The user of our vacuum gripper cuts soft hose, 6 mm outside and 4 mm inside, and pushes it on by hand. We need the fitting that it goes on, 4000 a year.

It screws into M5 × 0.8 ports with a flat face, threaded at least 4.8 mm deep. It seals there on a nylon gasket, 7.5 mm outside, 4.1 mm bore and 0.5 mm thick. The gasket should stay on the fitting when this is unscrewed. Tightening torque is 0.6 N m, with a spanner.

Some ports are 12 mm apart side by side. Others are at the foot of a plunger that is later drawn through a 10 mm bore with the fitting in place. The line works at 60 kPa below ambient and needs an air way at least 2 mm wide.

The 10 mm bore limits the spanner flats: a hexagon of 7 mm measures 8.1 mm over its corners and passes. It is 2.5 mm high. Free-cutting brass C360 comes as hexagon bar, so the fitting is turned from that, and then nickel plated.

The stud is 4 mm long, which with the gasket puts 3.5 mm into the port. Under the hexagon is a run-out groove, 3.9 mm across and 1.2 mm wide. The gasket's 4.1 mm bore is wound on over the thread and drops into this groove, where it stays centred and captive.

The hose end is 7.5 mm long. Two barbs of 4.5 mm stretch the 4 mm hose, on a 3.6 mm root where it can close behind them. The tip tapers to 3.4 mm, so the hose starts easily.

The air way is 2.2 mm throughout, which leaves a 0.7 mm wall at the root.

The model, in CadQuery:

```python
"""Barb."""

import math
import cadquery as cq

M4 = 4
M5 = 5
THREAD_CHAMFER = 0.5
RELIEF_D, RELIEF_W = {M4: 3.3, M5: 3.9}, 1.2  # their run-out groove
AIR_BORE = 2.2  # right through the fitting
HEX_CHAMFER = 30  # degrees
HEX_LAND = 0.1  # the chamfer starts so far inside the flats
PORT_THREAD = 4
FITTING_AF = 7
BARB_HEX_H = 2.5
BARB_L = 7.5  # for hose 6 x 4
BARB_D, BARB_ROOT_D, BARB_TIP_D = 4.5, 3.6, 3.4
BARB_CONE, BARB_GAP = 2.5, 1


def stud(length, d=M5):
    """A threaded end on z = 0, pointing down, with its relief and chamfer."""
    return (
        cq.Workplane("XY")
        .circle(RELIEF_D[d] / 2)
        .extrude(-RELIEF_W)
        .faces("<Z")
        .workplane()
        .circle(d / 2)
        .extrude(length - RELIEF_W)
        .faces("<Z")
        .edges()
        .chamfer(THREAD_CHAMFER)
    )


def hex_chamfer(af):
    """(radius, depth) of the cone that turns off a hexagon's corners, from the end face to just past the corners."""
    land, beyond = af / 2 - HEX_LAND, af / math.sqrt(3) + HEX_LAND
    return [(land, 0), (beyond, (beyond - land) * math.tan(math.radians(HEX_CHAMFER)))]


def hexagon(af, height):
    """A length of hexagon bar on z = 0, its corners turned off at both ends."""
    turned = (
        cq.Workplane("XZ")
        .polyline([(0, 0), *hex_chamfer(af), *[(r, height - depth) for r, depth in reversed(hex_chamfer(af))], (0, height)])
        .close()
        .revolve(360, (0, 0, 0), (0, 1, 0))
    )
    return cq.Workplane("XY").polygon(6, 2 * af / math.sqrt(3)).extrude(height).intersect(turned)


def barb_outline():
    """(radius, height over the hexagon), from the root to the tip."""
    outer = BARB_L - BARB_CONE
    inner = outer - BARB_GAP - BARB_CONE
    root, crest = BARB_ROOT_D / 2, BARB_D / 2
    return [(root, 0), (root, inner), (crest, inner), (root, inner + BARB_CONE), (root, outer), (crest, outer), (BARB_TIP_D / 2, BARB_L)]


hose_end = (
    cq.Workplane("XZ", origin=(0, 0, BARB_HEX_H))
    .polyline([(0, 0), *barb_outline(), (0, BARB_L)])
    .close()
    .revolve(360, (0, 0, 0), (0, 1, 0))
)

result = (
    hexagon(FITTING_AF, BARB_HEX_H)
    .union(stud(PORT_THREAD))
    .union(hose_end)
    .faces("<Z")
    .workplane(origin=(0, 0, 0))
    .hole(AIR_BORE)
)
```
